Screw caps, 35 mm in diameter and 12 high, must queue in single file and stop exactly under a suction cup. Datum: the pick point, x along the queue, heights from the top of the vibratory drive that shakes this part.

- Drive: M6 threads at x 165 and 285, on the centreline. Its load should be light.
- Caps stand with their lower edge at height 17.5 and enter from a bowl at x 440.
- Two M8 x 1 sensors look level at the caps' sides at x 0 and 278, height 23.5, from +y.
- A flat cover lies on top at height 30, with M4 screws at x 35, 230 and 425, y ±24. Caps must not climb over each other under it.
- Keep 10 mm clear of a 35 mm cap at x -80.
- Dry, continuous vibration. 40 a year.

The drive has to shake this bar, so weight decides the material. In 6061 aluminium it comes to about 1.7 kg; in steel it would be near 5. It is cut from 60 x 30 mm flat bar, 470 mm long, and milled.

The groove is 35.6 mm wide, 0.3 mm clear on each side of a cap. It is 12.5 mm deep, which leaves half a millimetre under the cover, too little for one cap to climb another. Its closed end is a half round centred at x 0.3, so a cap pushed home stands at x 0.

The screws to the drive sit in 11 mm counterbores 7 mm deep, which puts their heads 1 mm below the caps' path. The 12.2 mm side walls give the sensors a long thread and leave room for the cover's M4 threads, 10 mm deep.

The part in CadQuery (millimetres):

```python
"""Cap track. It rides on a linear feeder, which shakes each cap that the bowl beside the machine brings along it, into the round end.

The pick point is at x 300 here, so every x is 300 more than in the brief; heights are the same."""

import cadquery as cq

PITCH = {3: 0.5, 4: 0.7, 5: 0.8, 6: 1, 8: 1.25, 10: 1.5, 12: 1, 15: 1, 32: 1.5}  # M12 and above are fine threads
CLEAR = {3: 3.4, 4: 4.5, 5: 5.5, 6: 6.6, 8: 9, 10: 11}
TUBE_H = 115
CAP_D = 35
CAP_H = 12
CAP_WALL = 2
CAP_PITCH = 2
CAP_TURNS = 2.5
POCKET_R = 220
TABLE_TOP = 875
FEEDER_TOP_SCREWS = (-20, 100)
TRANSFER_STROKE = 80
CAP_SET_Z = TABLE_TOP + TUBE_H + CAP_WALL + round(CAP_TURNS * CAP_PITCH)
NEST_R, CAP_TRACK, CAP_TRACK_END, CAP_GROOVE, CAP_FEEDER_R = POCKET_R + TRANSFER_STROKE, (60, 30), 740, (35.6, 12.5), 565
CAP_TRACK_SCREWS = [(CAP_FEEDER_R - y, 0) for y in FEEDER_TOP_SCREWS]
NEST_SENSOR = (8, 1, 40)
NEST_SENSOR_Z = CAP_SET_Z - CAP_H / 2
CAP_SENSOR_R = (NEST_R, 578)  # a second one, at the ninth cap, watches the queue
CAP_GROOVE_R = NEST_R + (CAP_GROOVE[0] - CAP_D) / 2  # a cap that is pushed into the groove's round end lies right under the cup
CAP_COVER_SCREWS = [(r, y) for r in (335, 530, 725) for y in (-24, 24)]
CAP_TRACK_Z, COUNTERBORE_D, COUNTERBORE_DEPTH = CAP_SET_Z - CAP_H + CAP_GROOVE[1] - CAP_TRACK[1], 11, 7


def half_section(*points):
    """The half section (radius, z) of a round piece."""
    return cq.Workplane("XZ").polyline(points).close()


def blind_taps(size, depth, spots, z):
    """Threads of that depth, with the tap drill three pitches deeper."""
    core, end = (size - PITCH[size]) / 2, depth + 3 * PITCH[size]
    section = half_section((0, 0), (size / 2, 0), (size / 2, -depth), (core, -depth), (core, -end), (0, -end - 0.6 * core))
    tap = section.revolve(360, (0, 0), (0, 1)).val()
    return cq.Workplane("XY", origin=(0, 0, z)).pushPoints(spots).eachpoint(lambda loc: tap.moved(loc), True)


(w, t), start = CAP_TRACK, NEST_R - CAP_TRACK[0] / 2
track = (
    cq.Workplane("XY", origin=((CAP_TRACK_END + start) / 2, 0, 0))
    .box(CAP_TRACK_END - start, w, t, centered=(True, True, False))
)

groove = (
    cq.Workplane("XY", origin=((CAP_GROOVE_R + CAP_TRACK_END) / 2, 0, t))
    .slot2D(CAP_TRACK_END - CAP_GROOVE_R + CAP_GROOVE[0], CAP_GROOVE[0])
    .extrude(-CAP_GROOVE[1])
)
track = track.cut(groove)

track = (
    track.copyWorkplane(cq.Workplane("XY", origin=(0, 0, t - CAP_GROOVE[1])))
    .pushPoints(CAP_TRACK_SCREWS)
    .cboreHole(CLEAR[6], COUNTERBORE_D, COUNTERBORE_DEPTH)
)

sensor_bores = (
    cq.Workplane("XZ")
    .pushPoints([(r, NEST_SENSOR_Z - CAP_TRACK_Z) for r in CAP_SENSOR_R])
    .circle(NEST_SENSOR[0] / 2)
    .extrude(-w / 2)
)
track = track.cut(sensor_bores).cut(blind_taps(4, 10, CAP_COVER_SCREWS, t))

result = track
```
